This plate holds the outer ends of a tracked robot's running gear. Datum: x rearwards from the sprocket axis, z up from the ground.

- Drive housing: 81.7 spigot at (0, 102), six M4 on a 93 circle.
- M6 screws: (-63, -184, -305 and -426, 66), (-320, 184), (-80, 184), (-389, 87.4), (-38, 55 and 161), (-623, 129 and 177).
- Upper axle: M12 at (-200, 187).
- Idler axle: M12 at (-592, 153), sliding 14 back and 11 forward; it clamps a 50 mm slide plate on the outside, and is slackened in service.
- Four road axles in 24 mm sleeves swing 62 mm ahead of the z 66 pivots, 2° down to 14° up; the sleeve stops the downswing.
- M4 screws from outside: z 198.5 at x -510, -400, -290, -110; also (-58, 182) and (49.9, 57).

A pivot can push vertically with 2 kN. Stay within x -650 to 75, z 30 to 206; a cover slopes 31° above (77.5, 141.5) and leans in 10° below. Wet, gritty use; 200 a year, both hands.

Everything lies in one plane, so a flat plate will do, and the laser cuts its slots and clearance holes true to each other. I use 4 mm S235. An M6 screw with 2 kN on it bears at 2,000 / (6 x 4) = 83 MPa, and 4 mm also gives M4 threads enough depth that no nuts are needed behind.

The road axles pass through curved slots, 25 mm wide, which leave the sleeves 0.5 a side. Their lower ends are the stops at 2° down; upward they run on to 16°, so the sleeve never hits steel there. The idler's slot is 37 x 12.5 mm, which gives an M12 axle its 25 mm of travel.

Six slanted slots, 20 mm wide, lighten the plate between the fixings. Where they run into the axle slots, the corners are rounded to 1.5 mm. The M4 holes are drilled and tapped in a jig. The plate is powder coated with its threads masked, and can be turned over for the other side. Both faces are also masked for 25 mm round the idler axle's path, an area of 75 x 50 mm, and oiled: the axle clamps and slides there, and paint would creep and wear off.

The model, in CadQuery:

```python
"""Side plate. Drawn in the side view: its y is the height."""

import math
import cadquery as cq

SIDES = (-1, 1)  # left, right
THICK = 4
CLEAR = {3: 3.4, 4: 4.5, 5: 5.5, 6: 6.6, 12: 12.5}  # clearance holes
SPROCKET_AT = (0, 102)
ROAD_Z = 66
ROAD_PITCH = 121
ROAD_X = [-125 - k * ROAD_PITCH for k in range(4)]
IDLER_AT = (-592, 153)
UPPER_AT = (-200, 187)
PLATE_TOP = 204.5
PLATE_LOW = 42
PLATE_NOSE_X, PLATE_CHIN_Z, PLATE_FOOT_X = -637, 110, -524
SLOT_AT, SLOT_LONG, SLOT_WIDE, SLOT_SLANT, SLOT_PITCH, SLOTS = (-517, 126), 118, 20, 49, 75, 6
RETRACT, ADVANCE = 14, 11  # travel of the idler, back and forward
DECK_FRONT = -608
DECK_SCREWS = [(x, 198.5) for x in (-510, -400, -290, -110)]
KNEE = (77.5, 141.5)
SLOPE = 31
END_LEAN = 10
COVER_GAP = 3.5
COVER_SCREW = (-58, 182)
TUB_LOW = 55
CROSS_HIGH = 78
CROSS_SCREW = (14, 24)
ARM_LONG = 62
ARM_HIGH = 22
ARM_DROOP, ARM_SWING, ARM_SPARE = 2, 14, 2  # degrees down and up from the ride height of the empty robot, and the slot's spare above that
SEAT_DEEP = 4
SPRING_FITTED = 46.8
SEAT_Z = ROAD_Z + ARM_HIGH / 2 - SEAT_DEEP
RAIL_Z = SEAT_Z + SPRING_FITTED
LOWER_GUSSET_HIGH = RAIL_Z - TUB_LOW
BRACKET_NUT = 12
FRONT_BRACKET_HIGH, REAR_BRACKET_HIGH = LOWER_GUSSET_HIGH, 106
FRONT_BRACKET_AT, REAR_BRACKET_AT = (-401, TUB_LOW + FRONT_BRACKET_HIGH / 2), (-50, TUB_LOW + REAR_BRACKET_HIGH / 2)
FRONT_TABS, REAR_TABS = [0], [k * REAR_BRACKET_HIGH / 2 for k in SIDES]
BRACKET_SCREWS = [(x + BRACKET_NUT, z + tab) for (x, z), tabs in ((FRONT_BRACKET_AT, FRONT_TABS), (REAR_BRACKET_AT, REAR_TABS)) for tab in tabs]
PIVOTS = [(x + ARM_LONG, ROAD_Z) for x in ROAD_X]
PINS = [*PIVOTS, (-320, 184), (-80, 184)]
REBOUND_D = 24
HOUSING_HOLE = 82
HOUSING_PCD = 93


def polar(r, angle, about=(0, 0)):
    return about[0] + r * math.cos(math.radians(angle)), about[1] + r * math.sin(math.radians(angle))


def on_slope(up, deep=0):
    """(x, z) of a point up the rear slope from its knee, and deep under its face."""
    return polar(-deep, 90 - SLOPE, polar(up, 180 - SLOPE, KNEE))


def on_end(down, deep=0):
    return polar(-deep, -END_LEAN, polar(down, -90 - END_LEAN, KNEE))


KNEE_SETBACK = math.tan(math.radians(90 + END_LEAN - SLOPE) / 2)  # of the corner, for each mm of depth
INNER_KNEE = on_slope(COVER_GAP * KNEE_SETBACK, COVER_GAP)
COVER_GUIDE = on_end(88, 12.5)  # a screw's head that the cover slides onto
GUIDE_NUTS = [(PLATE_NOSE_X + CROSS_SCREW[0] - IDLER_AT[0], k * CROSS_SCREW[1]) for k in SIDES]
CROSS_SCREWS = [(IDLER_AT[0] + x, IDLER_AT[1] + z) for x, z in GUIDE_NUTS]


def tangent_faces(edge, part):
    normals = [face.normalAt(edge.Center()) for face in part.Faces() if any(edge.isSame(e) for e in face.Edges())]
    return normals[0].dot(normals[-1]) > 0.99


chin = (PLATE_FOOT_X - (PLATE_CHIN_Z - PLATE_LOW) / math.tan(math.radians(SLOT_SLANT)), PLATE_CHIN_Z)
brow = (INNER_KNEE[0] - (PLATE_TOP - INNER_KNEE[1]) / math.tan(math.radians(SLOPE)), PLATE_TOP)
heel = (INNER_KNEE[0] - (INNER_KNEE[1] - PLATE_LOW) * math.tan(math.radians(END_LEAN)), PLATE_LOW)
corners = [(PLATE_FOOT_X, PLATE_LOW), heel, INNER_KNEE, brow, (DECK_FRONT, PLATE_TOP), (PLATE_NOSE_X, IDLER_AT[1] + CROSS_HIGH / 2), (PLATE_NOSE_X, PLATE_CHIN_Z), chin]
free = math.degrees(0.5 / ARM_LONG)  # the rebound sleeve has 0.5 a side in its slot

plate = cq.Workplane("XY").polyline(corners).close().extrude(THICK)
for corner, radius in zip(corners, (15, 4, 4, 4, 6, 4, 4, 15)):
    plate = plate.edges(cq.selectors.NearestToPointSelector((*corner, THICK / 2))).fillet(radius)

plate = (
    plate.faces(">Z")
    .workplane(origin=(0, 0, THICK))
    .pushPoints([(SLOT_AT[0] + k * SLOT_PITCH, SLOT_AT[1]) for k in range(SLOTS)])
    .slot2D(SLOT_LONG, SLOT_WIDE, -SLOT_SLANT)
    .cutBlind(-THICK)
)

low, high = 180 + ARM_DROOP - free, 180 - ARM_SWING - ARM_SPARE + free
middle = (low + high) / 2
half = (REBOUND_D + 1) / 2
inner, outer = ARM_LONG - half, ARM_LONG + half
for pivot in PIVOTS:  # curved slots for the road wheels' axles
    plate = (
        plate.moveTo(*polar(outer, low, pivot))
        .threePointArc(polar(outer, middle, pivot), polar(outer, high, pivot))
        .threePointArc(polar(half, high - 90, polar(ARM_LONG, high, pivot)), polar(inner, high, pivot))
        .threePointArc(polar(inner, middle, pivot), polar(inner, low, pivot))
        .threePointArc(polar(half, low + 90, polar(ARM_LONG, low, pivot)), polar(outer, low, pivot))
        .close()
        .cutBlind(-THICK)
    )

plate = (
    plate.pushPoints([(IDLER_AT[0] + (RETRACT - ADVANCE) / 2, IDLER_AT[1])])
    .slot2D(RETRACT + ADVANCE + 12, CLEAR[12])
    .cutBlind(-THICK)
)
for d, places in ((HOUSING_HOLE, [SPROCKET_AT]), (CLEAR[12], [UPPER_AT]), (CLEAR[6], PINS + CROSS_SCREWS + BRACKET_SCREWS)):
    plate = plate.pushPoints(places).hole(d)

body = plate.val()
plate = plate.edges("|Z").filter(lambda e: not tangent_faces(e, body)).fillet(1.5)  # where two slots run together
plate = (
    plate.pushPoints([*DECK_SCREWS, COVER_SCREW, COVER_GUIDE])
    .hole(4)  # M4
    .pushPoints([polar(HOUSING_PCD / 2, k * 60, SPROCKET_AT) for k in range(6)])
    .hole(4)  # M4
)

result = plate
```
